One reduction gear is used three times in a toy: twice in the rear drive and once in the steering. It spins on a fixed 1 mm steel pin between two supports 7.7 mm apart. Distances are from the first support's face.
- Input: an 11-tooth pinion, module 0.3, 20°, profile shift +0.35, 7.05 mm away, reaching at least from 0 to 2.7 mm.
- Output: gears with profile shift -0.35, either 36 teeth at 7.05 mm or 60 teeth at 10.65 mm. Depending on the place, their teeth lie somewhere between 2.6 and 7 mm.
- Worst torque: 4.3 mN m at the output, for seconds.
- Speed: up to 15,000 rpm.
- Supports are wider than the pin, and the teeth of the driven wheel must not rub on them.
- No grease. 300,000 a year.

The centres fix the teeth: 36 on the driven wheel and 11 on the pinion, for 3.27 to 1, with shifts that mirror the neighbours'. Making both in one moulding keeps the torque out of any press fit. Acetal runs dry on the steel pin.

The piece is 7.4 mm long, which leaves 0.3 mm of float. The wheel's teeth end 2 mm along it, before the output gears begin. The pinion fills the other 5.4 mm, so the same piece suits all three places. At 4.3 mN m its teeth carry 4.3 / 1.65 = 2.6 N, about 14 MPa at the root.

A boss 3.2 mm across stands 0.3 mm proud of the wheel's teeth and takes the end thrust on that side, so they never touch the support. Round it the wheel is recessed to a 1 mm web, and the gate's mark lies in that recess. The bore is 1.1 mm, which leaves 0.8 mm of wall under the pinion's teeth.

CAD program (CadQuery, mm):

```python
"""Double gear."""

import math
import cadquery as cq

MODULE, SHIFT, BACKLASH, FACE = 0.3, 0.35, 0.06, 2
LONG_TIP = 0.1  # modules more on the wheels' teeth, for centres that stray
PINION_TEETH = 11
GROUND_TEETH = 36
GEAR_PLAY = 0.1
DOUBLE_L = 7.4
GEAR_PIN_D = 1
THRUST = (3.2, 0.3)  # diameter and height of the boss that keeps a wheel's teeth off its cradle
WEB_D, WEB_T = 8.2, 1  # the wheel is recessed round that boss, and the gate's vestige lies in the recess


def gear_outline(z, teeth, shift):
    """Involute teeth at height z, one of them on +x."""
    pitch, pressure = MODULE * teeth / 2, math.radians(20)
    higher, deeper = (LONG_TIP, 0) if shift < 0 else (0, LONG_TIP)
    base, tip, root = pitch * math.cos(pressure), pitch + MODULE * (1 + shift + higher), pitch - MODULE * (1.25 - shift + deeper)

    def flank(r, k, way):
        roll = math.acos(min(base / r, 1))
        half = (math.pi / 2 + 2 * shift * math.tan(pressure) - BACKLASH / MODULE / 2) / teeth + math.tan(pressure) - pressure - math.tan(roll) + roll
        angle = 2 * math.pi * k / teeth + way * half
        return r * math.cos(angle), r * math.sin(angle)

    middle = (root + tip) / 2
    outline = cq.Workplane("XY", origin=(0, 0, z)).moveTo(*flank(root, 0, -1))
    for k in range(teeth):
        if k > 0:
            outline = outline.lineTo(*flank(root, k, -1))
        outline = (
            outline.threePointArc(flank(middle, k, -1), flank(tip, k, -1))
            .lineTo(*flank(tip, k, 1))
            .threePointArc(flank(middle, k, 1), flank(root, k, 1))
        )
    return outline.close()


def bore(d, z0, z1, lead=0.3):
    """A bore along z with a lead-in at z0."""
    way = math.copysign(1, z1 - z0)
    return (
        cq.Workplane("XZ")
        .polyline([(0, z0), (d / 2 + lead / 2, z0), (d / 2, z0 + way * lead), (d / 2, z1), (0, z1)])
        .close()
        .revolve(360, (0, 0, 0), (0, 1, 0))
    )


def ground_wheel():
    """With a gap on +x."""
    wheel = gear_outline(THRUST[1], GROUND_TEETH, -SHIFT).extrude(FACE - THRUST[1])
    return wheel.rotate((0, 0, 0), (0, 0, 1), 180 / GROUND_TEETH)


web = cq.Workplane("XY").circle(WEB_D / 2).extrude(FACE - WEB_T)
boss = cq.Workplane("XY").circle(THRUST[0] / 2).extrude(FACE)
pinion = gear_outline(FACE, PINION_TEETH, SHIFT).extrude(DOUBLE_L - FACE)

result = (
    ground_wheel()
    .cut(web)
    .union(boss)
    .union(pinion)
    .cut(bore(GEAR_PIN_D + GEAR_PLAY, DOUBLE_L, 0))
)
```
